At light load a refrigerated air dryer feeds some hot compressor gas back to its evaporator through a valve. This line brings the gas from a tee to that valve.

Datum: the floor of the tee's socket; x right, y to the rear, in mm. Both ends are at the same height.
- Tee: socket for 8 mm tube, 8 deep, opening toward -y.
- Valve: socket for 8 mm tube, 8 deep, its floor at x -130, y -46, opening toward +x.
- R134a gas up to about 113 °C, design pressure 25 bar.
- The compressor shakes the tee at 58 Hz; the valve is clamped to the frame.
- Joints are torch brazed and must stay tight for life.
- One per dryer, 1200 dryers a year.

The two sockets face along lines that cross at a right angle, so one bend joins them, with no joint between.

I use soft copper refrigeration tube, 8 × 0.8 mm, which bends cold and brazes to both fittings. Hoop stress is 2.5 × 3.2 / 0.8 = 10 MPa, low enough for annealed copper at this temperature.

The legs measure 46 and 130 mm to the corner. The bend has a 16 mm radius, twice the diameter, which an ordinary bender makes without flattening the tube. After 8 mm in the socket and 16 mm for the bend, the short leg keeps 22 mm of straight tube, so the end stays round and enters the tee squarely.

The long leg also gives a little sideways when the tee moves, which spares the brazed joint at the valve. Whether the line stays quiet at 58 Hz is to be tested on the first unit.

The part in build123d (millimetres):

```python
"""Bypass line."""

from build123d import *

CASING_SHEET = 1  # sheet of the coil's casing and legs
SHROUD_Y = -84
SHROUD_SCREW_X = 166
LOOP_X = 45
LOOP_Y = -20
TEE_STOP = 5
TEE_Z = 265
LINE_D, LINE_WALL, LINE_R = 8, 0.8, 16
CLIP_BAND = 0.5
CLIP_LINING = 1.5
CLIP_WALL = CLIP_BAND + CLIP_LINING
BYPASS_CLAMP, SPRING_CASE_D = 49, 24
BYPASS_X, BYPASS_Y = BYPASS_CLAMP - SHROUD_SCREW_X, SHROUD_Y - CASING_SHEET + CLIP_WALL + SPRING_CASE_D / 2
BYPASS_IN = 32
CUT = Mode.SUBTRACT
BYPASS_LINE = [(LOOP_X, LOOP_Y - TEE_STOP, TEE_Z), (LOOP_X, BYPASS_Y, TEE_Z), (BYPASS_X + BYPASS_IN, BYPASS_Y, TEE_Z)]
points = BYPASS_LINE
d = LINE_D
wall = LINE_WALL
radius = LINE_R

way = [Vector(p) - Vector(points[0]) for p in points]
with BuildPart() as tube:
    with BuildLine():
        FilletPolyline(*way, radius=radius) if len(way) > 2 else Line(*way)
    with BuildSketch(Plane(way[0], z_dir=way[1])):
        Circle(d / 2)
        Circle(d / 2 - wall, mode=CUT)
    sweep()

result = tube.part
```
